- In a powered arm drive, a toothed belt pulls the motor toward the reducer high above the chassis that holds both. This part takes that pull.
- Datum: the reducer's axis, x toward the motor, and the level plane on which both offer M3 threads.
- Reducer threads: x 18.5, y ±12. A step stands up from the plane as far as x = 14.
- Motor threads: x 139.3, y ±16. The motor slides from 4 inward to 1 outward to tension the belt.
- The flanges of the belt's pulleys begin 7 above the plane.
- The driver board's sockets and leads below must stay within reach: supply at (50, -5), motor at (112, 0), motor leads rising at (135, 0), encoder leads going down at (57, 8) and (93, 5). The motor's shaft is at x 154.3.
- Pull: 116 N at peak torque; allow double with belt tension. It acts 12.5 above the plane; the middle of the chassis lies 35 below the plane.
- 300 a year.

The pull runs from one set of threads to the other in a single plane, so a flat strut does it. I cut it from 2 mm 5052 by laser; it needs no bending.

It is 130 long and 40 wide, with two rails of 8.5 joined by cross-bars. The belt runs above it, so by the lever from the chassis it carries more than the belt's 232 N: 232 × 47.5 / 36 = 306 N. At that load the weakest place, beside the motor's slots, has 20 mm² and sees 15 MPa. Buckling matters more: both rails together, 121 mm between screws, give way at about 540 N, 1.75 times the load.

Between the rails are openings 23 wide, so plugs and leads reach the sockets below. The last one is open at the motor's end. The brace can then slide in past the shaft, and the motor's leads come up through it.

The reducer's holes are round, 3.4. The motor's are slots with its own 5 mm of travel, so the belt is tensioned first and the screws are tightened after.

The model, in OpenSCAD:

```openscad
// Belt brace. Props the motor against the reducer just under the belt, so that the belt's pull doesn't bend the chassis.

$fn = 96;

CLEAR = 3.4;  // ISO 273 clearance hole for M3
MOTOR_X = 154.3;
MOTOR_SHIFT = [-4, 1];  // the motor slides in to take the belt, and out to tension it
BRACE_T = 2;
BRACE_SCREWS = [[18.5, -12], [18.5, 12]];
SHIELD_SCREW = [-15, 16];
POST_LAND = 14;

x = MOTOR_X + SHIELD_SCREW[0];
y = SHIELD_SCREW[1];
room = 11.5;

module rect(x0, x1, y0, y1, r) {
    offset(r) offset(delta = -r)
        translate([x0, y0]) square([x1 - x0, y1 - y0]);
}

module slot(a, b, width) {
    hull()
        for (p = [a, b])
            translate(p) circle(d = width);
}

linear_extrude(BRACE_T)
    difference() {
        rect(POST_LAND, x + 5, -y - 4, y + 4, 2);

        // ways to the driver's sockets
        for (way = [[25, 63], [68, 99], [104, MOTOR_X]])
            rect(way[0], way[1], -room, room, 4);

        for (p = BRACE_SCREWS)
            translate(p) circle(d = CLEAR);

        for (s = [-1, 1])
            slot([x + MOTOR_SHIFT[0], s * y], [x + MOTOR_SHIFT[1], s * y], CLEAR);
    }
```
